- A robot's camera housing tilts on two small ball bearings. The housing is printed plastic, too inexact to hold them itself.
- This part gives each bearing a true seat.
- Bearing 6802: bore 15, outside 24, width 5 mm; its inner ring is 17.9 mm across and turns against the housing.
- The housing has a recess on each side, 28.3 mm across and 7 deep, with a 20 mm hole behind it.
- The bearing goes in from outside and must end flush with the housing's side.
- Load: half of a 1.5 kg camera, and at worst a 200 N pull by hand.
- Slow tilting, outdoors. 120 a year.

A bearing this thin takes the shape of its seat, so the seat has to be round and to size. I turn a small cup from 6061 tube, with seat and outside cut in one chucking so that they share an axis.

The seat is 23.99 mm across and 5 deep: a light press for the 24 mm ring, which then ends flush. Behind it a lip 2 mm thick stops the outer ring. Its 21 mm bore leaves 1.5 mm round the inner ring, so only the outer ring touches.

The outside is 28 mm, which leaves a 2 mm wall and 0.15 mm of glue all round in the recess. The glue line takes up the print's error, and both sleeves can be lined up on a shaft while it sets.

At the worst pull the seat carries 200 / (24 × 5) = 1.7 MPa, and the plastic behind it less. Small chamfers lead in the sleeve and the bearing.

The part in FreeCAD (millimetres):

```python
"""Bearing sleeve."""

import FreeCAD as App
import Part
from FreeCAD import Vector

THIN_SEAT = 0.005
SLEEVE_D, SLEEVE_LENGTH = 28, 7  # bonded into the camera housing, for a 6802 bearing
BEARING_SLEEVE = [(10.5, -SLEEVE_LENGTH), (SLEEVE_D / 2, -SLEEVE_LENGTH, 0.5), (SLEEVE_D / 2, 0, 0.3), (12 - THIN_SEAT, 0, 0.3), (12 - THIN_SEAT, -5), (10.5, -5)]


def path(profile):
    """A closed profile as points. A corner (u, v, c) is chamfered by c."""
    points = []
    for before, corner, after in zip([profile[-1], *profile], profile, [*profile[1:], profile[0]]):
        here = Vector(corner[0], 0, corner[1])
        if len(corner) == 2:
            points.append(here)
        else:
            for other in (before, after):
                direction = Vector(other[0], 0, other[1]) - here
                direction.normalize()
                points.append(here + direction * corner[2])
    return points


def turned(profile):
    """Revolves a profile of (radius, z) about Z."""
    points = path(profile)
    face = Part.Face(Part.makePolygon([*points, points[0]]))
    return face.revolve(Vector(0, 0, 0), Vector(0, 0, 1), 360)


sleeve = turned(BEARING_SLEEVE)

result = sleeve
Part.show(result)
```
